A patient's elbow lies between two parallel metal plates, 108 mm apart, and during exercises it leans on them. Give the plates a soft lining that leaves at least 100 mm between; one lining for each plate, 200 a year.

Both plates have the same outline. About the elbow axis it is a round of 32 mm radius. A foot runs from it along the forearm (u), with corners at u 99, n 12; u 99, n 70; and u 42, n 70, where n points to the little finger. Its straight sides aim at u 15.4, n -18.4 and at u -12, n 20.8 inside the round. Corners have 6 mm radii, and the sides blend into the round with 10 mm. From n 50 outward a block stands between the plates; it fills the whole gap from u 46 to 92, and beyond that leaves a slot of up to 10 mm beside each plate. The faces are flat, with flush screw heads, and must be reachable again for service.

Skin can meet any part of the plate that the block leaves bare, so the lining follows the plate's outline and ends at n 49.5, half a millimetre short of the block. Its edges then lie flush with the metal's, and nothing overhangs to be peeled off.

As drawn, though, it ends at n 49.5 along the whole foot, while the block begins only at u 46. On the elbow's side of the block that leaves bare metal, 26 mm wide at n 50 and about 4 mm at n 70. Before it is cut, the lining must run on there to the plate's edge at n 70, up to u 45.5. The 7 mm strip beyond u 92 may stay bare, as no elbow gets into the slot beside the block.

It is foam sheet, 3 mm thick: two of them leave 102 mm for the elbow, and the hard screw heads are covered. The shape is flat, and 200 a year would hardly repay a cutting die, so it is laser-cut.

It is glued on. That needs no holes, clips or screws near the skin, and a technician can peel it off to reach the screws and stick on a new one. It has no front or back, so the same cut serves both plates, glued on whichever side faces the metal.

The model, in FreeCAD:

```python
"""Fork pad."""

import math
import FreeCAD as App
import Part
from FreeCAD import Vector

FORK = dict(hub=32, end=99, pad=3)
BLOCK = dict(u=(46, 138), n=(50, 70))


def polar(r, angle):
    return r * math.cos(math.radians(angle)), r * math.sin(math.radians(angle))


def upright_edges(shape):
    """The edges along z, each with its distance from the hub's axis."""
    return [(e, math.hypot(e.CenterOfMass.x, e.CenterOfMass.y))
            for e in shape.Edges if e.BoundBox.ZLength > FORK["pad"] - 0.01]


def fork_outline():
    hub = Part.makeCylinder(FORK["hub"], FORK["pad"])
    points = [
        polar(FORK["hub"] - 8, -50),
        (FORK["end"], 12),
        (FORK["end"], BLOCK["n"][1]),
        (BLOCK["u"][0] - 4, BLOCK["n"][1]),
        polar(FORK["hub"] - 8, 120),
    ]
    wire = Part.makePolygon([Vector(x, y, 0) for x, y in points + points[:1]])
    plate = Part.Face(wire).extrude(Vector(0, 0, FORK["pad"]))
    outline = hub.fuse(plate).removeSplitter()
    outline = outline.makeFillet(6, [e for e, r in upright_edges(outline) if r > FORK["hub"] + 1])
    return outline.makeFillet(10, [e for e, r in upright_edges(outline)
                                   if abs(r - FORK["hub"]) < 0.01 and e.CenterOfMass.x < FORK["hub"] - 0.01])


beyond = Part.makeBox(4 * FORK["end"], FORK["end"], FORK["pad"] + 2,
                      Vector(-2 * FORK["end"], BLOCK["n"][0] - 0.5, -1))

result = fork_outline().cut(beyond)
Part.show(result)
```
